Design the wheel-side end plate of a 37 mm spur gearbox; 6,000 a year, greased, indoors.

Datum: motor axis at the mounting face, z towards the wheel, y up.
- A flat bracket lies on the face, with six M3 screws on a 31 mm circle from 0° and a 12.3 mm hole round the output.
- The 6 mm output shaft at (0, -7) runs in a bush 8 mm outside and 4 mm long, centred at z = 4. Shims run on the plate at z = 6 and z = -4.5. Wheel and gear forces load the bush with up to 72 N.
- Three 2 mm gear pins end at z = -2, at (8.95, 0.94), (1.58, 6.10) and (-8.05, 1.90).
- The first two gears end at z = -12.5 and -9.6 and must not slide forward.
- The output gear, 18.7 mm across, turns between z = -9 and -5.
- Pillars with M2 threads end at z = -4.5, on a 15 mm radius at 90°, 218° and 322°.
- A sleeve, 37 mm outside and 36 mm inside, ends at z = -1.05.

One piece must carry a bearing, steady three pins and stop two gears. Die-cast zinc forms all of that in one shot, with 1.5° of draft; only the holes are cut to size afterwards, in one set-up.

The body is 4.5 mm thick, which gives the M3 threads their length. A 0.8 mm flange covers the sleeve's end, and a 35.75 mm spigot centres its bore.

A 12 mm boss, 6 mm high, holds the bush and passes through the bracket. Its hole is cored at about 7 mm, and the 8 mm seat is cut 4 mm deep, which leaves a shoulder behind the bush.

Two cast pedestals, 4 mm across at the tip, reach back to 0.15 mm from the first two gears. The longer one clears the output gear's teeth by only about 0.4 mm, so there is little room to thicken it.

Pin holes are 2.03 mm, a sliding fit for assembly. The M2 screws are countersunk because the bracket lies flat over them.

The part in FreeCAD (millimetres):

```python
"""Gearbox front plate."""

import FreeCAD as App
import Part
from FreeCAD import Vector
from math import acos, atan2, cos, degrees, dist, radians, sin, tan


def polar(radius, angle, centre=(0, 0)):
    return centre[0] + radius * cos(radians(angle)), centre[1] + radius * sin(radians(angle))


def bearing(start, end):
    return degrees(atan2(end[1] - start[1], end[0] - start[0]))


GEARBOX_D, GEARBOX_L = 37, 22
SHAFT_OFFSET = 7
OUTPUT = (0, -SHAFT_OFFSET)
MOUNT_HOLES = [polar(31 / 2, 60 * k) for k in range(6)]  # 37 mm gearmotor face: six M3 on a 31 mm circle
BOSS_D, BOSS_H = 12, 6
FRONT_T, FRONT_FLANGE, REAR_T = 4.5, 0.8, 3.5
REAR_FACE = REAR_T - GEARBOX_L
SLEEVE_WALL, SLEEVE_PLAY = 0.5, 0.25
SPIGOT_D = GEARBOX_D - 2 * SLEEVE_WALL - SLEEVE_PLAY
PILLARS = [polar(15, angle) for angle in (90, 218, 322)]  # uneven, so the plates go together one way only
PEDESTAL_D = 4
DRAFT = 1.5
BUSH_D = 8
BUSH_L = 4
BUSH_CORE = 7.2
PIN_BORE = 2.03
M2_HOLE = 2.2
LEAD_IN = 0.3
MODULE = 0.5
PINION_TEETH, FAST_TEETH, SLOW_TEETH, OUTPUT_TEETH = 12, 24, 30, 36
FAST_WHEEL, FAST_L = 2.4, 5.7  # face width, length with its pinion
LEVEL_GAP = 0.5
GEAR_PLAY = 0.15
FIRST_Z = REAR_FACE + 0.3
SECOND_Z = FIRST_Z + FAST_WHEEL + LEVEL_GAP
FAST_CENTRES, SLOW_CENTRES, OUTPUT_CENTRES = (MODULE * (PINION_TEETH + z) / 2 for z in (FAST_TEETH, SLOW_TEETH, OUTPUT_TEETH))
FIRST_PIN = polar(FAST_CENTRES, 6)  # raised, so that its pedestal clears the output gear
SECOND_PIN = polar(FAST_CENTRES, 145, FIRST_PIN)
SPAN = dist(OUTPUT, SECOND_PIN)
THIRD_PIN = polar(OUTPUT_CENTRES, bearing(OUTPUT, SECOND_PIN) + degrees(acos((OUTPUT_CENTRES**2 + SPAN**2 - SLOW_CENTRES**2) / (2 * OUTPUT_CENTRES * SPAN))), OUTPUT)
GEAR_PINS = [FIRST_PIN, SECOND_PIN, THIRD_PIN]
SUNK = 2.24  # ISO 10642: head over thread diameter


def turned(points):
    """Revolve a half section (radius, z) about z."""
    section = [Vector(r, 0, z) for r, z in points]
    face = Part.Face(Part.makePolygon(section + section[:1]))
    return face.revolve(Vector(0, 0, 0), Vector(0, 0, 1), 360)


def countersunk(radius, sink_radius, depth, top):
    """Cutter for a hole down from top, with a 90 degree countersink."""
    down = Vector(0, 0, -1)
    hole = Part.makeCylinder(radius, depth, top, down)
    return hole.fuse(Part.makeCone(sink_radius, 0, sink_radius, top, down))


def front_plate_casting():
    slope = tan(radians(DRAFT))
    plate = turned([(0, 0), (GEARBOX_D / 2, 0), (GEARBOX_D / 2, -FRONT_FLANGE), (SPIGOT_D / 2, -FRONT_FLANGE),
                    (SPIGOT_D / 2 - slope * (FRONT_T - FRONT_FLANGE), LEAD_IN - FRONT_T), (SPIGOT_D / 2 - 2 * LEAD_IN, -FRONT_T), (0, -FRONT_T)])
    boss = Part.makeCone(BOSS_D / 2, BOSS_D / 2 - slope * BOSS_H, BOSS_H, Vector(*OUTPUT, 0))
    boss = boss.makeChamfer(LEAD_IN, [e for e in boss.Edges if e.CenterOfMass.z > BOSS_H - 0.001])
    added = [boss]
    for (x, y), gear_z in ((FIRST_PIN, FIRST_Z), (SECOND_PIN, SECOND_Z)):  # pedestals that keep the fast gears in their levels
        tip = gear_z + FAST_L + GEAR_PLAY
        added.append(Part.makeCone(PEDESTAL_D / 2, PEDESTAL_D / 2 + slope * (-FRONT_T - tip), -FRONT_T - tip, Vector(x, y, tip)))
    plate = plate.multiFuse(added).removeSplitter()
    core = Part.makeCone(BUSH_CORE / 2, BUSH_CORE / 2 - slope * (FRONT_T + BOSS_H), FRONT_T + BOSS_H, Vector(*OUTPUT, -FRONT_T))
    return plate.cut(core)


plate = front_plate_casting()
plate = plate.cut(countersunk(BUSH_D / 2, BUSH_D / 2 + LEAD_IN, BUSH_L, Vector(*OUTPUT, BOSS_H)))
for x, y in MOUNT_HOLES:
    plate = plate.cut(Part.makeCylinder(3 / 2, FRONT_T, Vector(x, y, -FRONT_T)))
for x, y in GEAR_PINS:
    plate = plate.cut(Part.makeCylinder(PIN_BORE / 2, -REAR_FACE, Vector(x, y, REAR_FACE)))
for x, y in PILLARS:
    plate = plate.cut(countersunk(M2_HOLE / 2, SUNK * 2 / 2, FRONT_T, Vector(x, y, 0)))

result = plate.removeSplitter()
Part.show(result)
```
